Below the drive sprocket of a tracked mower, a small free-running wheel keeps the track on the ground; 600 a year are needed, and they run in mud. Its axis is 72 mm above the ground, parallel to the sprocket's and 110 mm from it, and both share one middle plane; the sprocket is 12 mm thick, with tooth tips at a radius of 95.5 mm. The track is 33 mm thick under the wheel, with guide horns 18 mm high whose inner faces start 20 mm either side of the middle; the wheel turns on two 15 × 32 × 9 mm sealed bearings, whose outer faces are 42 mm apart on 15 mm sleeves, and carries up to 810 N.

The sprocket's teeth reach to within 14.5 mm of this wheel's axis, so a plain roller can't fit. I split the tread into two flanges with a neck between them. The 16 mm gap leaves 2 mm on each side of the sprocket, and the 23 mm neck clears the tooth tips by 3 mm.

The flanges are 78 mm in diameter, to meet the track at that axle height, and 36 mm wide overall, which leaves 2 mm to each row of horns. A 38 mm hub continues to 42 mm wide, to house the full width of the bearings.

The neck's wall is only 3.25 mm, round a 16.5 mm bore that clears the sleeves. That is thin for a casting, so the wheel is turned from C45 bar in two set-ups. The bearing seats are a light press fit, since the outer rings turn. Zinc plating keeps off rust, with the seats masked.

The part in build123d (millimetres):

```python
"""Rear wheel."""

from math import radians, sin, tan
from build123d import *

EDGE = 0.5  # lead-in on turned edges
WHEEL_W = 36
SEAT_PRESS = 0.015  # N7, for outer rings that turn
REAR_WHEEL_R = 39
REAR_WHEEL_W = 42
REAR_HUB_D = 38
REAR_NECK_D = 23
REAR_GAP = 16
REAR_BORE = 16.5
REAR_BEARING_D = 32
REAR_BEARING_W = 9
REAR_SHOULDER = 28


def rounded(corners, closed=True):
    """Edges through corners (x, y) or (x, y, radius)."""
    points, spans = [Vector(*c[:2]) for c in corners], []
    for k, (p, c) in enumerate(zip(points, corners)):
        if len(c) < 3 or not c[2]:
            spans.append([p])
            continue
        u, v = (points[k - 1] - p).normalized(), (points[(k + 1) % len(points)] - p).normalized()
        half = radians(u.get_angle(v)) / 2
        spans.append([p + u * c[2] / tan(half), p + (u + v).normalized() * c[2] * (1 / sin(half) - 1), p + v * c[2] / tan(half)])
    edges = []
    for k, span in enumerate(spans):
        if (k or closed) and (span[0] - spans[k - 1][-1]).length > 1e-6:
            edges.append(Edge.make_line(spans[k - 1][-1], span[0]))
        if len(span) == 3:
            edges.append(Edge.make_three_point_arc(*span))
    return edges


def outline(*corners):
    area = sum(a[0] * b[1] - a[1] * b[0] for a, b in zip(corners, corners[1:] + corners[:1]))
    return Face(Wire(rounded(corners if area > 0 else corners[::-1])))


def turned(*profile):
    """A solid of revolution about z from corners (radius, z)."""
    return Solid.revolve(Plane.XZ * outline(*profile), 360, Axis.Z)


def bearing_seat(d, width, shoulder, face):
    """The corners of a bearing's seat, from the face at that z inward to its shoulder."""
    r = (d - SEAT_PRESS) / 2
    return [(r + EDGE, face), (r, face - EDGE), (r, face - width), (shoulder / 2, face - width)]


r, hub, half, flange, gap = REAR_WHEEL_R, REAR_HUB_D / 2, REAR_WHEEL_W / 2, WHEEL_W / 2, REAR_GAP / 2
relief = half - REAR_BEARING_W - EDGE
with BuildPart() as part:
    add(turned((REAR_BORE / 2, 0), (REAR_NECK_D / 2, 0), (REAR_NECK_D / 2, gap), (r - 1, gap), (r, gap + 1), (r, flange - 1), (r - 1, flange), (hub, flange), (hub, half),
               *bearing_seat(REAR_BEARING_D, REAR_BEARING_W, REAR_SHOULDER, half), (REAR_SHOULDER / 2, relief), (REAR_BORE / 2, relief)))
    mirror(about=Plane.XY)

result = part.part
```
